A hollow motor shaft turning at 3,030 rpm needs a carrier on its end for a thin code disc. Taking the shaft's end as datum: the shaft is 24.96 mm across with a 20 mm bore and a flat 11.5 mm from its axis. The disc's underside must lie 4.5 mm above the datum. The disc is 56 mm across with a 23.04 mm bore and four M2 clearance holes on a 30.5 mm circle, and runs in a read head with 0.75 mm free on each side. The same carrier holds a thin ball bearing, 17 × 23 × 4, that steadies a tube standing inside the shaft; the bearing's lower face lies 1 mm above the datum. A circuit board's top is 5.5 mm below the datum, and the read head begins at radius 24 mm. It runs warm, must come off for repairs, and 4,500 are needed a year.

Disc height and run-out matter most, so everything is turned about one axis in 6061-T6. The hub is 36 mm across and 9 mm high, which leaves 1 mm over the board. A 25 mm bore 4.5 mm deep goes over the shaft until a 1 mm web stops on the shaft's end; that stop sets the disc's height without adjustment.

Above the web is the bearing seat, 3.5 mm deep. The 4 mm bearing therefore stands 0.5 mm proud and centres the disc's bore. The seat is 23.03 mm, with play for retaining compound: warm aluminium outgrows a steel ring, and so thin a bearing can't take a press tight enough to allow for that. Four M2 threads hold the disc, with 1.75 mm of metal on each side. One M3 set screw, 2.1 mm below the shaft's end, bears on the flat, so the hub can be taken off.

The part in FreeCAD (millimetres):

```python
"""Large encoder hub. Its web stops on the shaft's end, and carries the cable tube's bearing, which centres the disc.

z = 0 is the disc's underside; the shaft's end, the brief's datum, is at z = -4.5."""

import FreeCAD as App
import Part
from FreeCAD import Vector
from math import cos, radians, sin


def polar(r, angle):
    return r * cos(radians(angle)), r * sin(radians(angle))


def bolt_circle(pcd, count, start=0):
    return [polar(pcd / 2, start + k * 360 / count) for k in range(count)]


HUB_H = 9
HUB_SEAT = 4.5
HUB_WEB = 1
HUB_BOND = 0.03
HUB_SCREW_Z = -6.6

shaft = 25  # input shaft
encoder_hub, tube_bearing = 36, ("6703", 17, 23, 4)  # encoders
hub_pcd = (shaft + encoder_hub) / 2


def half_section(*corners):
    """Face to revolve about z, through corners (diameter, z) or (diameter, z, chamfer)."""
    spots, points = [Vector(c[0] / 2, 0, c[1]) for c in corners], []
    for k, (corner, p) in enumerate(zip(corners, spots)):
        beside = (spots[k - 1], spots[(k + 1) % len(spots)])
        points += [p + (q - p).normalize() * corner[2] for q in beside] if len(corner) > 2 else [p]
    return Part.Face(Part.makePolygon(points + points[:1]))


seat, web, low = tube_bearing[2] + HUB_BOND, tube_bearing[2] - 2, HUB_SEAT - HUB_H
section = half_section((shaft, -HUB_H, 0.3), (encoder_hub, -HUB_H, 0.3), (encoder_hub, 0, 0.3), (seat, 0, 0.3), (seat, low + HUB_WEB),
                       (web, low + HUB_WEB), (web, low), (shaft, low))
hub = section.revolve(Vector(0, 0, 0), Vector(0, 0, 1), 360)

holes = [Part.makeCylinder(2 / 2, HUB_H, Vector(x, y, -HUB_H)) for x, y in bolt_circle(hub_pcd, 4, 45)]
holes.append(Part.makeCylinder(3 / 2, 8, Vector(encoder_hub / 2, 0, HUB_SCREW_Z), Vector(-1, 0, 0)))
hub = hub.cut(holes)

result = hub
Part.show(result)
```
